Keep weld spatter off a linear rail and a gear rack where they run out past the deck of a welding carriage.

Datum: ram centreline (x), deck front edge (y, outward), deck underside (z, up).
- Fixing: two M3 threads in the deck at x -17 and +20, y -7.
- Ram: 46 mm wide, underside at z 21, sliding in and out.
- Rail under it: down to z 13, out to y 53.5.
- Rack: x -22 to -10, out to y 48.5; its screw heads hang to z 10.
- Two more screw heads under the ram hang to z 16 and travel from y 19 to 70.
- The torch slide's back comes in to y 60.5 and passes below deck level.
- Hot steel droplets arrive from the front and below.
- 60 a year.

Three walls and a floor do the job, so it is one laser-cut blank of 1.5 mm 5052, bent up at the front and both sides. Steel spatter bonds poorly to anodised aluminium.

The front lip has a narrow place to stand: beyond the rail at 53.5 mm and short of the torch slide at 60.5 mm. It occupies 57 to 58.5 mm, leaving 3.5 mm and 2 mm. It rises 15 mm, so it covers the bottom 2 mm of the rail's end and lets the travelling screw heads pass 1 mm above.

The sides rise 21 mm, level with the ram's underside, and start 0.5 mm past the deck edge so that the tongue lies flat under the deck. The corners are left open, so the bends do not collide.

The part in CadQuery (millimetres):

```python
"""Spatter tray."""

import cadquery as cq

CLEAR = {2.5: 2.9, 3: 3.4, 4: 4.5, 5: 5.5, 6: 6.6}
DECK_HALF = 94
TRAY_X, TRAY_Y, TRAY_T, TRAY_SIDE, TRAY_LIP = (-22, 34), (80, 152.5), 1.5, 21, 15
TRAY_SCREWS = [(-12, 87), (25, 87)]

TRAY_FLOOR = (TRAY_X[0] + 2 * TRAY_T, TRAY_X[1] - 2 * TRAY_T)
TRAY_SIDE_Y, TRAY_LIP_X = (DECK_HALF + 0.5, TRAY_Y[1] - 3 * TRAY_T), (TRAY_FLOOR[0] + TRAY_T, TRAY_FLOOR[1] - TRAY_T)


def make_spatter_tray():
    """Shields the rail and the rack from the arc where they run out past the deck. Origin on the deck's underside;
    the ram's centreline is at x = 5 and the deck's front edge at y = 94."""
    t = TRAY_T
    left, right, front = TRAY_X[0], TRAY_X[1], TRAY_Y[1]

    floor = (
        cq.Workplane("XY")
        .box(TRAY_FLOOR[1] - TRAY_FLOOR[0], front - 2 * t - TRAY_Y[0], t, centered=False)
        .translate((TRAY_FLOOR[0], TRAY_Y[0], -t))
    )

    # Sheet folded up at both sides; the inside radius is t
    sides = (
        cq.Workplane("XZ", origin=(0, TRAY_SIDE_Y[1], 0))
        .moveTo(left, TRAY_SIDE)
        .lineTo(left, t)
        .tangentArcPoint((2 * t, -2 * t))
        .lineTo(right - 2 * t, -t)
        .tangentArcPoint((2 * t, 2 * t))
        .lineTo(right, TRAY_SIDE)
        .lineTo(right - t, TRAY_SIDE)
        .lineTo(right - t, t)
        .tangentArcPoint((-t, -t))
        .lineTo(left + 2 * t, 0)
        .tangentArcPoint((-t, t))
        .lineTo(left + t, TRAY_SIDE)
        .close()
        .extrude(TRAY_SIDE_Y[1] - TRAY_SIDE_Y[0])
    )

    # Front lip, folded the same way
    lip = (
        cq.Workplane("YZ", origin=(TRAY_LIP_X[0], 0, 0))
        .moveTo(DECK_HALF, -t)
        .lineTo(front - 2 * t, -t)
        .tangentArcPoint((2 * t, 2 * t))
        .lineTo(front, TRAY_LIP)
        .lineTo(front - t, TRAY_LIP)
        .lineTo(front - t, t)
        .tangentArcPoint((-t, -t))
        .lineTo(DECK_HALF, 0)
        .close()
        .extrude(TRAY_LIP_X[1] - TRAY_LIP_X[0])
    )

    screws = cq.Workplane("XY").pushPoints(TRAY_SCREWS).circle(CLEAR[3] / 2).extrude(-t)
    return floor.union(sides).union(lip).cut(screws)


result = make_spatter_tray()
```
